In a small 12 V push switch, this piece joins two springy contact strips when a phenolic plunger moves in, and carries 0.5 A. From the plunger's end face, the strips' tips stand 7.5 mm ahead at rest, 2.8 mm apart; the plunger moves 4 mm, may turn 40° and locks at 3 mm, by which point the strips must be fully spread, by 0.5 to 0.7 mm each. The piece is moulded into the plunger, where a steel cross pin lies 8 mm behind the face, and a return spring of 7.6 mm bore surrounds everything ahead of it; 10,000 are needed yearly.

Since the plunger turns, the bridge must be round to meet the strips alike at any angle. It is headed from brass C260 like a contact rivet and silver plated for a low contact resistance.

The front part is 4 mm in diameter and 6.5 mm long, so it spreads each strip by (4 − 2.8) / 2 = 0.6 mm. Its last 2 mm is a cone down to 1.5 mm. The tip stops 1 mm short of the strips at rest. The cone touches them after 2 mm of travel and then wipes them apart, and the full diameter arrives exactly at 3 mm, where the switch locks.

A 3 mm shank reaches 5 mm into the plunger, which leaves 3 mm of phenolic before the cross pin. A rolled groove, 2.5 mm in diameter, fills with moulding and keeps the bridge from pulling out.

The model, in FreeCAD:

```python
"""Bridge."""

import FreeCAD as App
import Part
from FreeCAD import Vector

BRIDGE_D, BRIDGE_L, BRIDGE_TIP, BRIDGE_CONE, SHANK_D, SHANK_IN, GROOVE_D, GROOVE_ZS = 4, 6.5, 1.5, 2, 3, 5, 2.5, (-3.4, -2)
BRIDGE = [
    (0, -SHANK_IN),
    (SHANK_D / 2, -SHANK_IN),
    (SHANK_D / 2, GROOVE_ZS[0]),
    (GROOVE_D / 2, GROOVE_ZS[0]),
    (GROOVE_D / 2, GROOVE_ZS[1]),
    (SHANK_D / 2, GROOVE_ZS[1]),
    (SHANK_D / 2, 0),
    (BRIDGE_D / 2, 0),
    (BRIDGE_D / 2, BRIDGE_L - BRIDGE_CONE),
    (BRIDGE_TIP / 2, BRIDGE_L),
    (0, BRIDGE_L),
]

profile = Part.makePolygon([Vector(r, 0, z) for r, z in BRIDGE + BRIDGE[:1]])
result = Part.Face(profile).revolve(Vector(0, 0, 0), Vector(0, 0, 1), 360)
Part.show(result)
```
